Please design the long side wall of a games table's cabinet. It is visible outside and carries the top between two legs that stand 951 mm apart.

Take the middle of its lower edge, on the inner face, as datum. The legs meet the lower edge; the top rail lies on the upper edge, 107 mm up, and must be located along it. The cabinet floor is flush with the lower edge and has a tongue that reaches 5.6 mm into this wall, from 6 to 12 mm up. The end walls' inner faces are 1177 mm apart. Each end wall is 15 mm thick, with a tongue 6 mm thick and 5.6 mm long that starts at its inner face. This wall's ends finish flush with the end walls' outer faces.

Worst load: somebody sits on the table, 1000 N at mid-span. Indoor use, two per table, 10,000 a year.

A plain painted board does this job if it is deep enough, and the 107 mm between leg and rail is. I use 15 mm MDF, sawn to 1207 mm and routed.

If this wall took the whole 1000 N alone, the moment would be 1000 x 951 / 4 = 238 Nm. At the section weakened by the floor groove that gives about 9 MPa, against the 20 that 15 mm MDF is rated for.

All grooves are 6 mm deep, so 9 mm of board stays behind them (7.5 mm at the nearest point of the rounded corners), and 6.4 mm wide, which gives the 6 mm tongues 0.4 mm for glue and scatter. One groove takes the floor, and an upright one near each end takes the end walls. This wall's cut ends then show only at the table's corners, where the outer edges are rounded to 12 mm.

Four 6 mm dowel holes, 20 mm deep in the top edge, locate the rail.

The model, in OpenSCAD:

```openscad
// Long apron, lying on its inner face: up in the brief is +Y here.

$fn = 96;

LENGTH = 1213;
OVERHANG = 3;
DOWEL_D = 6;
DOWEL_IN_APRON = 20;
LONG_DOWELS = [-540, -100, 100, 540];
BODY_L = LENGTH - 2 * OVERHANG;
APRON_H = 107;
APRON_T = 15;
CORNER_R = 12;
INNER_L = BODY_L - 2 * APRON_T;
TONGUE = 6;  // tongues, grooves and their play
FIT = 0.4;
FLOOR_T = 12;
GROOVE_W = TONGUE + FIT;
FLOOR_LIP = FLOOR_T - TONGUE;
eps = 0.01;

// Cross-section of a panel, with its two outer corners rounded.
module panel_profile(length) {
    x = length / 2 - CORNER_R;
    y = APRON_T - CORNER_R;
    step = 360 / $fn;
    polygon([
        [-length / 2, 0],
        [length / 2, 0],
        for (a = [0 : step : 90]) [x + CORNER_R * cos(a), y + CORNER_R * sin(a)],
        for (a = [90 : step : 180]) [-x + CORNER_R * cos(a), y + CORNER_R * sin(a)]
    ]);
}

// A panel with rounded upright edges, and grooves span apart for the panels that meet it.
module grooved_panel(length, height, span) {
    difference() {
        translate([0, height, 0])
            rotate([90, 0, 0])
                linear_extrude(height)
                    panel_profile(length);

        for (x = [-(span + GROOVE_W) / 2, (span + GROOVE_W) / 2])
            translate([x - GROOVE_W / 2, -eps, -eps])
                cube([GROOVE_W, height + 2 * eps, TONGUE + eps]);
    }
}

module floor_groove() {
    translate([-INNER_L / 2 - eps, FLOOR_LIP, -eps])
        cube([INNER_L + 2 * eps, GROOVE_W, TONGUE + eps]);
}

module dowel_holes() {
    for (x = LONG_DOWELS)
        translate([x, APRON_H - DOWEL_IN_APRON, APRON_T / 2])
            rotate([-90, 0, 0])
                cylinder(h = DOWEL_IN_APRON + eps, d = DOWEL_D);
}

difference() {
    grooved_panel(BODY_L, APRON_H, INNER_L);
    floor_groove();
    dowel_holes();
}
```
